Six coils drive the motor in a conveyor roller, one on each stator tooth. Design one, with 25 turns, for 1.9 A without end and 3.7 A for a second at starting.

Lengths count from the end of the stack where the sensor board sits; the stack runs from 0 to 50 mm. Radii count from the motor's axis. The insulated tooth is 6 mm wide and 52 mm long, from -1 to 51 mm. Plastic fences bound the coil at 11.5 mm from the axis and reach 4 mm beyond the tooth's insulation at each end. The slot's floor is at 18 mm radius, with 0.15 mm of coating. Teeth stand 60° apart, and a winding needle must still pass between finished coils in a 2.2 mm lane.

Both wire ends go through the board, which lies from -9.1 to -7.5 mm, in 1 mm holes 2.8 mm apart at 16 mm radius. We need 600,000 a year.

The tooth itself serves as the bobbin: enamelled copper wire is needle wound straight onto it, then varnished. No separate former takes up slot room.

The coil's section follows the slot. Its flanks run parallel to the slot's centreline and 1.1 mm short of it, so two neighbours leave the 2.2 mm lane. It reaches from the fence at 11.5 mm to 17.8 mm radius, just off the coated floor. That gives about 21 mm² on each side of the tooth.

Wire of 0.65 mm has 0.33 mm² of copper. Twenty-five turns take 8.3 mm², or 40% of the room, which a needle can lay without forcing. At 1.9 A the copper carries 1.9 / 0.33 = 5.7 A/mm².

The end turns stand 4 mm high, level with the fences, with rounded corners; the winding is 60 mm long, and the coil 65.1 mm with its wire ends. Both wire ends leave on the board's side, 2.8 mm apart, and stand 1 mm out of the board for soldering.

The part in CadQuery (millimetres):

```python
"""Coil. Round the tooth on +x, with the stack from z = 0; both wire ends pass through the board."""

from math import pi, sin, tan
import cadquery as cq

STACK = 50
SLOTS = 6
SLOT_R = 18
TOOTH_W = 5.6
SHOE_R = 10.5
LINER = 1
COAT_ROOM = 0.2
CHEEK_T = 1
RIM_H = 7.5
END_TURN, NEEDLE_LANE, WIRE_D, LEAD_R, LEAD_PITCH = 4, 2.2, 0.65, 16, 2.8
BOARD_T = 1.6

eye = STACK + 2 * CHEEK_T
apex = NEEDLE_LANE / 2 / sin(pi / SLOTS)
spread = (SLOT_R - apex) * tan(pi / SLOTS)

winding = cq.Workplane("YZ", origin=(SHOE_R + LINER, 0, STACK / 2))
window = winding.rect(TOOTH_W + 2 * COAT_ROOM, eye).extrude(SLOT_R - SHOE_R)
sector = (
    cq.Workplane("XY")
    .polyline([(apex, 0), (SLOT_R, -spread), (SLOT_R, spread)])
    .close()
    .extrude(2 * STACK, both=True)
)
bore = cq.Workplane("XY").circle(SLOT_R - COAT_ROOM).extrude(2 * STACK, both=True)
leads = (
    cq.Workplane("XY", origin=(LEAD_R, 0, -END_TURN))
    .rarray(1, LEAD_PITCH, 1, 2)
    .circle(WIRE_D / 2)
    .extrude(END_TURN - RIM_H - BOARD_T - 1)
)

coil = (
    winding.rect(SLOT_R, eye + 2 * END_TURN)
    .extrude(SLOT_R - SHOE_R)
    .edges("|X")
    .fillet(END_TURN + 2)
    .cut(window)
    .intersect(sector)
    .intersect(bore)
    .union(leads)
)

result = coil
```
